Sixteen disc magnets, 12 mm across and 5 mm thick, have to travel together through a tube rack on a sliding carrier, as eight attracting pairs at 22 mm pitch. From the middle of the carrier's underside, their centres lie 8.7 mm up and their outer faces 5.6 mm either side of the centre plane; the nearest tubes stand 6.0 mm from that plane. The carrier slides by hand, with under 10 N, in a 190 mm aluminium track whose 8.0 mm floor lies 0.3 mm below the datum, with 45° flanks opening to 10.6 mm at 1.0 mm above it, and a bonded cover closes it at 19.5 mm height, located by two tongues of 40 x 8 x 1.3 mm centred 71 mm from the middle; 5,000 a year, wiped with 70% ethanol.

Copolyester takes the ethanol and slides on aluminium, and moulding forms all sixteen seats at once. A solid bar 11.2 mm thick would sink as it cooled, so this is a trough cored from above with side walls about 2.5 mm thick.

- **Seats:** each pair sits back to back on a 1.2 mm shoulder. Two 5 mm discs and the shoulder make 11.2 mm, so the poles are flush and the magnets' own pull seats them.
- **Centring:** the seats are 12.4 mm wide, with four crush ribs at 11.9 mm. The space between takes epoxy, and a 1.3 mm sleeve walls each seat off from the hollow.
- **Running faces:** 1.3 mm bevels ride on the track's flanks and centre the bar. The ends taper over 3.5 mm to steer it in.
- **Gate:** it sits in a well 1.35 mm deep under the middle, so its stub cannot scrape the track.
- **Rim:** two rebates, 0.1 mm larger all round than the tongues, locate the cover.

The model, in CadQuery:

```python
"""Magnet bar."""

from math import cos, radians, sin, tan
import cadquery as cq

PLACES, PITCH = 8, 22
DRAFT = 0.6  # of the mouldings
BAR_L, BAR_H, BAR_R = 189, 22.7, 2
BAR_W = 11.2
FOOT_BEVEL, TOP_BEVEL = 1.3, 2.6  # upside down, the wide foot is 0.6 too high to enter the track
NOSE_L, NOSE_DROP = 3.5, 1.7  # flats and bevels taper at both ends and steer the bar into the track
MAGNET_Z = 8.7
SHOULDER_D, SHOULDER_T = 8, 1.2  # sets both faces of a pair flush with the bar's sides
SEAT_D, CRUSH_RIBS, CRUSH_R, CRUSH_D, CRUSH_LEAD = 12.4, 4, 0.5, 11.9, 0.15  # ribs centre each magnet
SLEEVE_T = 1.3  # walls each seat off from the hollow
CORE_W, CORE_R, BAR_WALL = 6.2, 0.8, 2.3  # cored from above
WELL_D, WELL_SLOPE = 4.5, 31  # sinks the gate clear of the track; shaped to the 118 degree drill that trims it
COVER_T, GLUE_GAP = 3.2, 0.1  # bonded all round on the rim and in its rebates
TONGUE_X, TONGUE_L, TONGUE_W, TONGUE_H = 71, 40, 8, 1.3


def rise(run, angle):
    return run * tan(radians(angle))


PLACE_X = [(i - (PLACES - 1) / 2) * PITCH for i in range(PLACES)]
RIM_Z = BAR_H - COVER_T
WELL_DEPTH = rise(WELL_D / 2, WELL_SLOPE)
MAGNET_SEATS = [
    cq.Location((x, side * SHOULDER_T / 2, MAGNET_Z), (1, 0, 0), -side * 90)
    for side in (-1, 1)
    for x in PLACE_X
]


def bevelled(width, bottom, top, lower_bevel, upper_bevel):
    """The section of the bar."""
    half = width / 2
    return [
        (half - lower_bevel, bottom),
        (half, bottom + lower_bevel),
        (half, top - upper_bevel),
        (half - upper_bevel, top),
        (upper_bevel - half, top),
        (-half, top - upper_bevel),
        (-half, bottom + lower_bevel),
        (lower_bevel - half, bottom),
    ]


def bar_outside():
    """Bar and cover as one block."""
    end = BAR_L / 2
    sections = [
        cq.Workplane("YZ", origin=(x, 0, 0))
        .polyline(bevelled(BAR_W, drop, BAR_H - drop, FOOT_BEVEL, TOP_BEVEL))
        .close()
        .val()
        for x, drop in ((-end, NOSE_DROP), (NOSE_L - end, 0), (end - NOSE_L, 0), (end, NOSE_DROP))
    ]
    block = cq.Workplane(obj=cq.Solid.makeLoft(sections, True))
    # Rounded ends, drafted from the middle
    corner_x = end - rise(BAR_W / 2, DRAFT)
    plan = (
        cq.Workplane("XY")
        .polyline([(end, 0), (corner_x, BAR_W / 2), (-corner_x, BAR_W / 2),
                   (-end, 0), (-corner_x, -BAR_W / 2), (corner_x, -BAR_W / 2)])
        .close()
        .extrude(BAR_H)
        .edges("|Z and (>Y or <Y)")
        .fillet(BAR_R)
    )
    return block.intersect(plan)


def gate_well():
    return (
        cq.Workplane("XZ")
        .polyline([(0, 0), (WELL_D / 2, 0), (0, WELL_DEPTH)])
        .close()
        .revolve(360, (0, 0), (0, 1))
    )


def bar_hollow():
    """The room under the cover, which a sleeve crosses at each pair of magnets."""
    hollow = (
        cq.Workplane("XY", origin=(0, 0, RIM_Z))
        .rect(BAR_L - 2 * BAR_WALL, CORE_W)
        .extrude(BAR_WALL - RIM_Z, taper=DRAFT)
    )
    sleeve_r = SEAT_D / 2 + SLEEVE_T
    top_x = sleeve_r * cos(radians(DRAFT))
    top_z = MAGNET_Z + sleeve_r * sin(radians(DRAFT))
    foot = top_x + rise(top_z, DRAFT)
    sleeve = (
        cq.Workplane("XZ")
        .moveTo(-foot, 0)
        .lineTo(foot, 0)
        .lineTo(top_x, top_z)
        .threePointArc((0, MAGNET_Z + sleeve_r), (-top_x, top_z))
        .close()
        .extrude(BAR_W / 2, both=True)
    )
    for x in PLACE_X:
        hollow = hollow.cut(sleeve.translate((x, 0, 0)))
    hollow = hollow.edges("|Y and <Z").fillet(CORE_R)
    hollow = hollow.edges("not(|Y or >Z)").fillet(CORE_R / 2)
    # The floor rises over the gate well, so the wall stays even
    hollow = hollow.cut(gate_well().translate((0, 0, BAR_WALL)))
    # Rebates for the cover's tongues
    rebates = (
        cq.Workplane("XY", origin=(0, 0, RIM_Z))
        .rarray(2 * TONGUE_X, 1, 2, 1)
        .rect(TONGUE_L + 2 * GLUE_GAP, TONGUE_W + 2 * GLUE_GAP)
        .extrude(-TONGUE_H)
        .edges("|Z")
        .fillet(3 * GLUE_GAP)
    )
    return hollow.union(rebates)


depth = (BAR_W - SHOULDER_T) / 2
above_rim = cq.Workplane("XY", origin=(0, 0, RIM_Z)).rect(2 * BAR_L, 2 * BAR_W).extrude(BAR_H)
bar = bar_outside().cut(above_rim).cut(bar_hollow()).cut(gate_well())

# Magnet seats with crush ribs, back to back on one shoulder
ribs = (
    cq.Workplane("XY")
    .polarArray(CRUSH_D / 2 + CRUSH_R, 0, 360, CRUSH_RIBS)
    .circle(CRUSH_R)
    .extrude(depth)
    .edges(">Z")
    .chamfer(CRUSH_LEAD)
)
shoulder = cq.Workplane("XY").circle(SHOULDER_D / 2).extrude(SHOULDER_T / 2, both=True)
pocket = cq.Workplane("XY").circle(SEAT_D / 2).extrude(depth).cut(ribs).union(shoulder)
bar = bar.cut(cq.Workplane("XY").newObject([pocket.val().moved(seat) for seat in MAGNET_SEATS]))

result = bar
```
